A vacuum gripper's cup plate has to hang 74 mm below a robot's tool flange, so that its hoses have room to wind as it turns. The flange is ISO 9409-1-31.5-4-M5, with a 20 mm recess and a 5 mm dowel; the plate is 5 mm thick with a 16.2 mm centre hole and four M5 screws on the same 31.5 mm circle, turned by 45 degrees. With 5 kg the pull is 144 N down and 95 N sideways, acting 76 mm below the plate's top, splashes are usual, the stem must come off with a hex key, and 150 a year are wanted.

A spool does this with little weight: a 22 mm tube with a 12 mm bore between two 40 mm flanges, turned from 6061 bar. The sideways pull bends it with 95 N × 144 mm = 13.7 N m at the tube's upper end, or about 14 MPa.

The upper flange is 6 mm thick, and its screws go in from below. Their heads, 8.5 mm across on the 31.5 mm circle, pass the tube with 0.5 mm to spare, which limits it to 22 mm. The 5.5 mm holes are drilled through the lower flange as well, so the hex key reaches the screws from underneath once the plate is off.

The lower flange is 12 mm thick, for full M5 threads in aluminium, and its threads sit between the key holes. A 3 mm pilot on each end centres the stem in the tool flange and the plate on the stem.

CAD program (FreeCAD, mm):

```python
"""Tool stem."""

import math
import FreeCAD as App
import Part
from FreeCAD import Vector

SLIP = 0.04
EDGE = 0.5
CLEAR = {3: 3.4, 4: 4.5, 5: 5.5, 6: 6.6, 8: 9, 10: 10.5}
TOOL_D = 40
TOOL_PCD = 31.5
TOOL_PILOT = 20
TOOL_PILOT_L = 3
TOOL_DOWEL = (5, 10)
STEM_D, STEM_L, STEM_BORE, STEM_TOP, STEM_FOOT, STEM_PILOT = 22, 74, 12, 6, 12, 16


def polar(radius, angle):
    return radius * math.cos(math.radians(angle)), radius * math.sin(math.radians(angle))


def spaced(count, start=0):
    return [start + 360 * i / count for i in range(count)]


def circle_of(diameter, angles, z=0):
    return [Vector(*polar(diameter / 2, angle), z) for angle in angles]


def half_section(*corners):
    """The section of a turned piece, from its corners: (diameter, z), or (diameter, z, chamfer)."""
    points = [Vector(corner[0] / 2, 0, corner[1]) for corner in corners]
    outline = []
    for i, (corner, point) in enumerate(zip(corners, points)):
        neighbours = points[i - 1], points[(i + 1) % len(points)]
        outline += [point + (n - point).normalize() * corner[2] for n in neighbours] if corner[2:] else [point]
    return Part.Face(Part.makePolygon(outline + outline[:1]))


CORNERS = spaced(4, 45)
SQUARE = spaced(4)


def tool_stem_section():
    return half_section(
        (STEM_PILOT - SLIP, -TOOL_PILOT_L, EDGE), (STEM_PILOT - SLIP, 0), (TOOL_D, 0, EDGE), (TOOL_D, STEM_FOOT), (STEM_D, STEM_FOOT),
        (STEM_D, STEM_L - STEM_TOP), (TOOL_D, STEM_L - STEM_TOP), (TOOL_D, STEM_L, EDGE), (TOOL_PILOT - SLIP, STEM_L),
        (TOOL_PILOT - SLIP, STEM_L + TOOL_PILOT_L, EDGE), (STEM_BORE, STEM_L + TOOL_PILOT_L), (STEM_BORE, -TOOL_PILOT_L))


stem = tool_stem_section().revolve(Vector(0, 0, 0), Vector(0, 0, 1), 360)
# the key reaches the upper screws through the foot
holes = [Part.makeCylinder(CLEAR[5] / 2, STEM_L, point) for point in circle_of(TOOL_PCD, SQUARE)]
holes += [Part.makeCylinder(5 / 2, STEM_FOOT, point) for point in circle_of(TOOL_PCD, CORNERS)]
holes += [Part.makeCylinder(TOOL_DOWEL[0] / 2, STEM_TOP, point)
          for point in circle_of(TOOL_PCD, CORNERS[:1], STEM_L - STEM_TOP)]

result = stem.cut(holes)
Part.show(result)
```
